- Eight of these hold the two beams of a floor track parallel. 1,600 are needed a year.
- The beams' webs face each other 1,092 mm apart. Their flanges leave the height from 90 to 330 mm above the floor free.
- A cable chain's trough lies on the tie's top face, which must be flat and 200 mm above the floor.
- At each end of the track, a stop post stands against the tie's side, 250 mm from the track's middle. The carriage can push it with 12 kN along the track, 265 mm above the floor.
- Indoors, with dust and spatter.

The stop post sets the section, because it bends the tie sideways and twists it. I choose S235 box section, 150 x 100 x 5, lying flat, with its top at 200 and its underside at 100 mm.

With the ends taken as hinged, the sideways moment is 12 kN x 296 x 796 / 1,092 = 2.6 kN m. Across the 150 mm width that gives about 26 MPa. The push acts 115 mm above the tie's middle, a torque of 1.4 kN m. Even if one end took all of it, the closed section would see 10 MPa. An open channel of the same wall would twist far more.

The box also gives the trough a flat top and the post a side that is flat over 80 mm of its height. It is sawn square to 1,092 mm and welded between the webs, with no holes. All eight are alike, though only the two end ones see the full load.

The model, in build123d:

```python
"""Cross tie. Its length lies along x and its height along z; the origin is its middle, 150 mm above the floor."""

from build123d import *

PITCH = {3: 0.5, 4: 0.7, 5: 0.8, 6: 1, 8: 1.25, 10: 1.5, 12: 1.75, 16: 2, 18: 1, 19: 1, 20: 2.5, 22: 1.5, 24: 3, 30: 1.5, 36: 1.5}
LEAD_IN = 0.5
GAUGE = 1100
WEB_T = 8
TIE_W = 150
TIE_H = 100
TIE_WALL = 5
DOWN = (Align.CENTER, Align.CENTER, Align.MAX)


def machine(cuts):
    """Takes the features out of the part that is being built."""
    for c in cuts:
        if c.kind in ("face", "back", "flat", "window"):
            with BuildSketch() as shape:
                if c.length:
                    RectangleRounded(c.length, c.d, 6)
                else:
                    Circle(c.d / 2)
                if c.keep:
                    Circle(c.keep / 2, mode=Mode.SUBTRACT)
            tool = extrude(shape.sketch, amount=-c.depth if c.kind == "window" else c.depth, mode=Mode.PRIVATE)
            with Locations(*c.places):
                add(tool, mode=Mode.SUBTRACT)
            continue
        with Locations(*c.places):
            Cylinder(c.d / 2, c.depth, align=DOWN, mode=Mode.SUBTRACT)
            if c.kind == "tap":
                Cylinder((c.d - PITCH[c.d]) / 2, c.depth + 3 * PITCH[c.d], align=DOWN, mode=Mode.SUBTRACT)
            if c.kind == "dimple":
                with Locations((0, 0, -c.depth)):
                    Cone(0, c.d / 2, 0.3 * c.d, align=DOWN, mode=Mode.SUBTRACT)
            if c.kind == "seat":
                Cone(c.d / 2 - LEAD_IN, c.d / 2 + LEAD_IN, 2 * LEAD_IN, align=DOWN, mode=Mode.SUBTRACT)


def hollow(w, h, wall):
    with BuildSketch() as shape:
        RectangleRounded(w, h, 2 * wall)
        RectangleRounded(w - 2 * wall, h - 2 * wall, wall, mode=Mode.SUBTRACT)
    return shape.sketch


cuts = ()
section = hollow(TIE_W, TIE_H, TIE_WALL)
length = GAUGE - WEB_T
cuts = cuts

with BuildPart() as part:
    extrude(Plane.YZ * section, amount=length / 2, both=True)
    machine(cuts)

result = part.part
```
